Above a robot's welding plant runs a horizontal boom of 40 mm square steel tube. Two of these eyes hang from its underside, and the spring balancer that carries the wire's tube hooks into either.

- The balancer's snap hook fits round bar of 8 mm. It must be free to swing and to slide sideways as the arm pulls.
- Load 60 N: balancer and its greatest pull.
- The eye is welded to the boom's underside, in line with the boom.
- Room: 250 mm along the boom and 150 mm below it.
- 120 a year, in a workshop with spatter.

The hook fixes the bar at 8 mm, so only the shape is free. A wide half-circle, 94 mm in radius on the bar's centre line, lets the hook slide toward the pull and run back to the lowest point by itself. Two straight legs of 12 mm lift the curve clear of the boom, so the hook does not jam at the weld.

Even taken as a straight bar 188 mm long on free ends, it sees 60 × 188 / 4 = 2,820 N mm, or 56 MPa, well within S235. The eye hangs 110 mm deep and is 196 mm wide.

It is one length of rod, bent in one plane. Both ends are square to the boom and take a plain fillet weld.

The model, in CadQuery:

```python
"""Cable loop. It hangs from z = 0."""

import cadquery as cq

LOOP_R = 94
LOOP_D = 8
LOOP_LEG = 12

line = (
    cq.Workplane("XZ")
    .moveTo(-LOOP_R, 0)
    .lineTo(-LOOP_R, -LOOP_LEG)
    .threePointArc((0, -LOOP_LEG - LOOP_R), (LOOP_R, -LOOP_LEG))
    .lineTo(LOOP_R, 0)
)

loop = (
    cq.Workplane("XY")
    .center(-LOOP_R, 0)
    .circle(LOOP_D / 2)
    .sweep(line)
)

result = loop
```
